Between a vane pump's 68 mm iron bore and its motor, one piece must close the bore, carry the rotor and line up the motor. From the bore's centre on the joint face, seen from the bore, z towards the motor (mm): the shaft's axis is at 0, −5, with a 26×16 needle bearing (290 N) from z 2, two 15×30×7 seals behind it against outside air, and a 40 mm coupling from z 35 to 101 whose set screws, at z 47.5 and 88.5, are tightened in place from below; the motor (7.5 kg, 2.5 N m, own rear mount) meets it at z 106 with a 95 spigot and four M8 on 115, at 45, 135, 225 and 315° about the shaft. The joint has a 72×2 O-ring, M6 bolts reaching 15 deep at 85, 157, 265 and 335°, and 8 mm pins 7.5 deep at 200 and 300°, on radius 45; an M8 mount supports it at x 65, y −70, z 13. Quantity: 1,500 yearly.

Plate, coupling housing and motor flange are one iron casting, so bearing, seals and motor spigot can all be machined about one axis. It is sand cast with a core for the coupling's room, then machined and ground on the joint. The pin holes come last: they are reamed through the outer end plate and the cylinder and 7.5 mm deep into this plate, all bolted up with the rotor set 0.05 mm from the bore.

The room is 73 mm across at the joint's end and widens to 78 mm at the motor, which leaves at least 12 mm round the coupling; the walls are about 6 mm. A slot 8 mm wide and 49 mm long underneath admits the hexagon key and drains the housing.

The hub is 34 mm deep. The bearing's bore runs to 18.5 mm and then opens to 30 mm, so the seals press home against a shoulder. Their seat is 15.5 mm deep: twice 7 mm plus a lead-in. A 36 mm recess at the joint carries oil between the vane roots.

The motor flange is 11.5 mm thick, faced to 10 mm under its screws. A cast leg runs forward to the mount beside the joint face.

The model, in build123d:

```python
"""Motor end plate. The origin is the bore's centre on the joint face; here z points into the bore, so the motor lies at z -106."""

from collections import namedtuple
from math import cos, radians, sin, sqrt, tan
from build123d import *

UP, DOWN = (Align.CENTER, Align.CENTER, Align.MIN), (Align.CENTER, Align.CENTER, Align.MAX)
FRONT = (0, -1, 0)
ABOVE = (0, 0, 1)
BELOW = (0, 0, -1)
CUT = Mode.SUBTRACT
Tap = namedtuple("Tap", "d pitch core thread depth")
M6 = Tap(6, 1, 5, 13, 16)
M8 = Tap(8, 1.25, 6.8, 14, 17.5)
TIE_TAP = M6._replace(thread=17, depth=20)
STOCK = 1.5
SAND_DRAFT = 1.2
GROOVE_W = 3
GROOVE_DEPTH = 1.5
FOOT_H = 15
ECCENTRIC = 5
ROOT_RING_D, ROOT_RING_DEPTH = 36, 2  # passes oil from one vane's root to the next
SHAFT = (0, -ECCENTRIC)
BARREL_R, LUG_CIRCLE_R, LUG_R, PLATE_RING = 43, 45, 7.5, 72
TIE_ANGLES, DOWEL_ANGLES = (85, 157, 265, 335), (200, 300)
TIES, DOWELS = [[(LUG_CIRCLE_R * cos(radians(a)), LUG_CIRCLE_R * sin(radians(a))) for a in angles] for angles in (TIE_ANGLES, DOWEL_ANGLES)]
DOWEL_SEAT = 8.02
DOWEL_DEPTH = 7.5
STAGE_Z = 85
PLATE_T = 10
BEARING_D = 26
BEARING_DEPTH = 18.5
SEAL_SEAT = 30
SEAL_W = 7
SHAFT_END = 60
SEAL_LEAD, BEARING_LEAD = 1.5, 0.8
PRESS = 0.02
LANTERN_L, LANTERN_BORE, LANTERN_FOOT, WEEP_W, WEEP_X = 106, 73, (65, -13), 8, 1.2
LANTERN_HUB_D, LANTERN_HUB = 42, BEARING_DEPTH + 2 * SEAL_W + SEAL_LEAD
COUPLING_HUB = 25
COUPLING_GAP = 16
MOTOR_FLANGE = 120
MOTOR_PCD = 115
MOTOR_SPIGOT = 95
MOTOR_SCREWS = [(x * MOTOR_PCD / sqrt(8), y * MOTOR_PCD / sqrt(8)) for x, y in ((1, 1), (-1, 1), (-1, -1), (1, -1))]


def facing(point, way):
    return Plane(point, z_dir=way).location


def hole(d, depth):
    Cylinder(d / 2, depth, align=DOWN, mode=CUT)


def tapped(tap):
    hole(tap.d, tap.thread)
    hole(tap.core, tap.depth)


def spot_face(d, height=10):
    Cylinder(d / 2, height, align=UP, mode=CUT)


def lead_in(d, depth):
    Cone(d / 2, d / 2 + depth * tan(radians(30)), depth, align=DOWN, mode=CUT)


def turned(*outline, mode=Mode.ADD):
    """Revolves a closed outline of (radius, z) about Z."""
    revolve(Face(Wire.make_polygon([(r, 0, z) for r, z in outline])), Axis.Z, mode=mode)


def make_ring(inside, outside, height):
    with BuildPart() as ring:
        Cylinder(outside / 2, height, align=UP)
        Hole(inside / 2)
    return ring.part


def lugged(grow=0):
    """The outline that cylinder and end plates share."""
    with BuildSketch() as outline:
        with Locations(Rot(Z=TIE_ANGLES[0])):
            Circle(BARREL_R + grow)
        with Locations([Rot(Z=a) * Pos(LUG_CIRCLE_R, 0) * Rot(Z=180) for a in TIE_ANGLES + DOWEL_ANGLES]):
            Circle(LUG_R + grow)
    return outline.sketch


def round_corners(radius):
    """Rounds the inside and outside corners of the sketch in hand."""
    for amount in (radius, -2 * radius, radius):
        offset(amount=amount)


LANTERN_SOLE = FOOT_H - STAGE_Z


def motor_flange():
    with BuildSketch() as outline:
        Circle(MOTOR_FLANGE / 2)
        with Locations(MOTOR_SCREWS):
            Circle(10)
    return outline.sketch


def motor_plate_blank():
    """The inner end plate, with the lantern round the coupling and the motor's flange."""
    back, shoulder = -LANTERN_L - STOCK, PLATE_T + STOCK - LANTERN_L
    x, sole = LANTERN_FOOT[0], LANTERN_SOLE - 3.5
    with BuildPart() as plate:
        with BuildSketch(Plane.XY.offset(back)):
            with Locations(SHAFT):
                add(motor_flange())
            Polygon((0, 0), (x - 32, sole - 1), (x + 12, sole - 1), (x + 12, sole + 30), (x - 8, -18), align=None)  # root of the leg
            round_corners(3)
        extrude(amount=shoulder - back, taper=2)
        with BuildSketch(Plane.XY.offset(shoulder)):
            add(lugged(1.5))
            Polygon((37, -22), (x - 11, sole + 31), (x - 11, sole), (x + 11, sole), (x + 11, sole + 26), (x + 2, sole + 32), (46, -15),
                    align=None)  # leg, which brings a mount forward to the cylinder
            round_corners(3)
        extrude(amount=STOCK - shoulder, taper=SAND_DRAFT)
    return plate.part


def lantern_core():
    """The coupling's room, with its print"""
    r, back = LANTERN_BORE / 2, -LANTERN_L - STOCK
    with BuildPart() as core:
        turned((0, back - 25), (r, back - 25), (r + 2.5, back), (r, -PLATE_T), (0, -PLATE_T))
        with Locations((*SHAFT, -PLATE_T)):
            Cone(LANTERN_HUB_D / 2, LANTERN_HUB_D / 2 + 1, LANTERN_HUB + STOCK - PLATE_T, align=DOWN, mode=CUT)
        fillet(core.edges().filter_by(GeomType.CIRCLE).group_by(Axis.Z)[-1], 3)
    return core.part


with BuildPart() as plate:
    add(motor_plate_blank())
    add(lantern_core(), mode=CUT)
    Box(200, 200, LANTERN_L, align=DOWN, mode=Mode.INTERSECT)
    with Locations((0, 0, -GROOVE_DEPTH)):
        add(make_ring(PLATE_RING, PLATE_RING + 2 * GROOVE_W, GROOVE_DEPTH), mode=CUT)
    with Locations(TIES):
        tapped(TIE_TAP)
    with Locations(DOWELS):
        hole(DOWEL_SEAT, DOWEL_DEPTH)
    with Locations(SHAFT):
        Hole((BEARING_D - PRESS) / 2)
        hole(ROOT_RING_D, ROOT_RING_DEPTH)
        with Locations((0, 0, -ROOT_RING_DEPTH)):
            lead_in(BEARING_D - PRESS, BEARING_LEAD)
    with Locations(facing((*SHAFT, -LANTERN_HUB), BELOW)):  # the shaft seals' seat ends in a shoulder
        spot_face(LANTERN_HUB_D + 3)
        hole(SEAL_SEAT, LANTERN_HUB - BEARING_DEPTH)
        lead_in(SEAL_SEAT, SEAL_LEAD)
    with Locations((*SHAFT, -LANTERN_L)):
        spot_face(MOTOR_SPIGOT + PRESS, 4)
        with Locations((0, 0, PLATE_T)), Locations(MOTOR_SCREWS):
            spot_face(15)
            hole(9, PLATE_T)
    with Locations(Pos(LANTERN_FOOT[0], LANTERN_SOLE, LANTERN_FOOT[1]) * Rot(X=90)):
        Box(80, 40, 5, align=UP, mode=CUT)
        tapped(M8)
    with BuildSketch(Plane((WEEP_X, 1 - LANTERN_BORE / 2, -SHAFT_END - COUPLING_GAP / 2), x_dir=ABOVE, z_dir=FRONT)):
        SlotCenterToCenter(COUPLING_GAP + COUPLING_HUB, WEEP_W)  # drains the lantern; admits a gauge and the set screws' key
    extrude(amount=25, mode=CUT)

result = plate.part
```
